- Holds a swivel caster above the base plate of an indoor robot and carries a deck post beside it.
- Datum: swivel axis, on the plate's top face; −x and −y point into the robot.
- Caster: 60 mm square plate, four M6 threads on a 46 mm square, its top face 30 mm above the datum.
- Base plate: open within 74 mm of the axis. There is room to land on the −x and −y sides only, out to 110 mm.
- Post: 25 mm across, at (−48, −48), drawn down by an M8 screw from below, on a 16 mm washer. It needs 1.5 mm of float each way.
- A shelf stands on M4 studs at (−55, ±22) or (±22, −55), depending on the corner.
- Load: up to 375 N upward at the wheels, which trail 28 mm in any direction.
- One piece must fit all four corners, left and right. 800 a year, dry rooms.

The caster must hang over a hole with support on two sides only, so this is a raised table on two legs at right angles. Making it alike about the diagonal lets one piece serve left and right corners.

It is 4 mm mild steel, laser cut, folded and zinc plated. The legs stand 76 mm from the axis, just outside the hole, and their feet turn outward to 104 mm, where two M5 screws each are reached from above. With the wheels trailing away from a leg, 375 N acts 123 mm from its screws. Shared by two feet, that is 23 N·m on a section of (72 − 11) × 4² / 6 = 163 mm³, or 142 MPa, under the steel's 235.

The post's hole is 11 mm, which gives an M8 screw its 1.5 mm of float. All four stud positions are tapped M4, so the piece fits whichever way it is turned.

The model, in build123d:

```python
"""Caster bracket."""

import math
from build123d import *

Z_SKIRT = 62
SKIN = 2  # sheet of the robot's skin, which is folded in under the base plate
CLEAR = {3: 3.4, 4: 4.5, 5: 5.5, 6: 6.6, 8: 9, 10: 11}


def four(x, y, centre=(0, 0)):
    return [(centre[0] + i * x, centre[1] + j * y) for j in (-1, 1) for i in (-1, 1)]


BASE_T = 6
Z_BASE = Z_SKIRT + SKIN + BASE_T  # top of the base plate
Z_CASTER, BRACKET_T, BRACKET_W, BRACKET_LEG, BRACKET_FOOT, BRACKET_TOP = 100, 4, 72, 76, 104, (-66, 38)
CASTER_HOLES = four(23, 23)
BRACKET_FEET = [(-95, -24), (-95, 24), (-24, -95), (24, -95)]
BRACKET_POST = (-48, -48)
POST_HOLE = 11
SHELF_INSET, SHELF_PITCH = 55, 22
BRACKET_TAPS = [(-SHELF_INSET, -SHELF_PITCH), (-SHELF_INSET, SHELF_PITCH), (-SHELF_PITCH, -SHELF_INSET), (SHELF_PITCH, -SHELF_INSET)]


def circles(points, diameter, mode=Mode.SUBTRACT):
    with Locations(*points):
        Circle(diameter / 2, mode=mode)


def folded(plane, points, thickness, radius=None):
    """Section of a folded sheet along its middle line; radius is inside the bends."""
    points = [Vector(p) for p in points]
    ways = [(b - a).normalized() for a, b in zip(points, points[1:])]
    across = [Vector(-way.Y, way.X) * thickness / 2 for way in ways]
    with BuildSketch(plane) as section:
        with BuildLine():
            for side in (-1, 1):
                last = points[0] + across[0] * side
                for k, inside in enumerate(radius or [thickness] * (len(points) - 2)):
                    turn = math.atan2(ways[k].cross(ways[k + 1]).Z, ways[k].dot(ways[k + 1]))
                    reach = (inside + thickness / 2) * math.tan(abs(turn) / 2)
                    start, end = points[k + 1] - ways[k] * reach + across[k] * side, points[k + 1] + ways[k + 1] * reach + across[k + 1] * side
                    Line(last, start)
                    TangentArc(start, end, tangent=ways[k])
                    last = end
                Line(last, points[-1] + across[-1] * side)
            for k in (0, -1):
                Line(points[k] - across[k], points[k] + across[k])
        make_face()
    return section.sketch


# About the swivel axis; it stands on two legs, alike about its diagonal, so one piece serves all corners
half, rise = BRACKET_T / 2, Z_CASTER - Z_BASE
line = [(BRACKET_TOP[0] + 1, rise + half), (-BRACKET_LEG - half, rise + half), (-BRACKET_LEG - half, half), (-BRACKET_FOOT, half)]
with BuildPart() as bracket:
    with BuildSketch(Plane.XY.offset(rise)) as top:
        with Locations((sum(BRACKET_TOP) / 2,) * 2):
            Rectangle(*(BRACKET_TOP[1] - BRACKET_TOP[0],) * 2)
        fillet([v for v in top.vertices() if abs(v.X - v.Y) < 0.1], 12)
    extrude(amount=BRACKET_T)
    for plane in (Plane.XZ, Plane.YZ):
        extrude(folded(plane, line, BRACKET_T), BRACKET_W / 2, both=True)
    with BuildSketch():
        circles(CASTER_HOLES, CLEAR[6], Mode.ADD)
        circles(BRACKET_FEET, CLEAR[5], Mode.ADD)
        circles([BRACKET_POST], POST_HOLE, Mode.ADD)
        circles(BRACKET_TAPS, 4, Mode.ADD)
    extrude(amount=rise + BRACKET_T, mode=Mode.SUBTRACT)

result = bracket.part
```
